Needed: the cross member that holds the two long beams of a robot's floor track parallel. Heights count from the top of the sleepers on which the beams lie.

- The beams' inner faces are 400 mm apart and flat from height 16 to 124.
- The member's middle lies at height 75.
- A stop dog under the moving carriage passes over it at height 145.
- The outermost member of each half also carries, welded to the middle of its side, a post 25 thick and 100 wide with the track's end buffer. A run into the buffer at full speed pushes with 18 kN along the track, at height 163.
- All members are to be alike, 1800 a year, and are painted with the bed.

The buffer's blow sizes all six, since they are to be alike. It bends the member sideways and also twists it, because the buffer acts 88 above its middle. A closed section takes both; an open channel would twist easily.

A square tube of 80 x 80 x 5 is enough. Taken as freely supported, the bending stress is 18,000 × 400 / 4 over a section modulus of 32,900 mm³, or 55 MPa. The twist of 18 × 88 = 1584 N m splits between the two ends and adds about 14 MPa of shear.

At 80 high it spans heights 35 to 115, so it meets the beams on their flat sides and stays 30 under the passing dog. Its 10 corner radius leaves a 60 high flat for the post's weld. It is S235 like the beams, sawn square to 400 and welded all round, with no drilling.

The part in build123d (millimetres):

```python
"""Tie."""

from functools import cache
from build123d import *

RAIL_Y = 250
BEAM_W = 100
TIE_W = 80
TIE_WALL = 5
TIE_R = 10
TIE_L = 2 * RAIL_Y - BEAM_W
CUT = Mode.SUBTRACT


def box_tube(w, h, wall, r, length):
    """Along z, from 0."""
    with BuildPart() as tube:
        with BuildSketch():
            RectangleRounded(w, h, r)
            RectangleRounded(w - 2 * wall, h - 2 * wall, r - wall, mode=CUT)
        extrude(amount=length)
    return tube.part


@cache
def make_tie():
    return box_tube(TIE_W, TIE_W, TIE_WALL, TIE_R, TIE_L)


result = make_tie()
```
